- A sample tray stands on ten of these, on a flat anodised platter, and is lifted off by hand many times a week.
- Fingers must fit between platter and tray floor: 15 mm at least.
- A locating pin stands 21 mm above the platter, its last 3 mm conical. The tray's 3 mm floor must sit at least 1 mm down on the pin's cylinder.
- From above, an M3 screw clamps the whole tray together. It comes through a 3.4 mm hole in the floor and ends 9 mm below the floor's underside.
- The outer feet stand at radius 181, under a floor of radius 193.
- Tray and samples weigh about 5 kg. Dilute acid may be spilt.
- 800 a year.

The height is bracketed: fingers need 15 mm, and the pin's cylinder ends at 18, so with 1 mm of grip the floor may lie no higher than 17. I make the foot 16 mm long.

It also serves as the nut of its clamping screw. An M3 thread runs right through it, and the screw engages 9 mm, three diameters, which suits a plastic thread. The tip stays 7 mm above the platter and cannot scratch it.

Acetal takes a clean thread, slides on anodising without marking it and stands brief contact with dilute acid. At 10 mm across, an outer foot ends at radius 186, inside the floor's rim. Its face is about 70 mm², so even the whole 50 N on one foot is only 0.7 N/mm².

Eight hundred a year is bar work for a lathe, too few for a mould. One end has a 0.3 mm chamfer.

CAD program (CadQuery, mm):

```python
"""Tray foot."""

import cadquery as cq

BREAK = 0.3
POST_LENGTH = 16
POST_DIAMETER = 10

hole = 3

post = (
    cq.Workplane("XY")
    .circle(POST_DIAMETER / 2)
    .extrude(POST_LENGTH)
    .faces(">Z")
    .edges()
    .chamfer(BREAK)
    .faces(">Z")
    .workplane()
    .hole(hole)
)

result = post
```
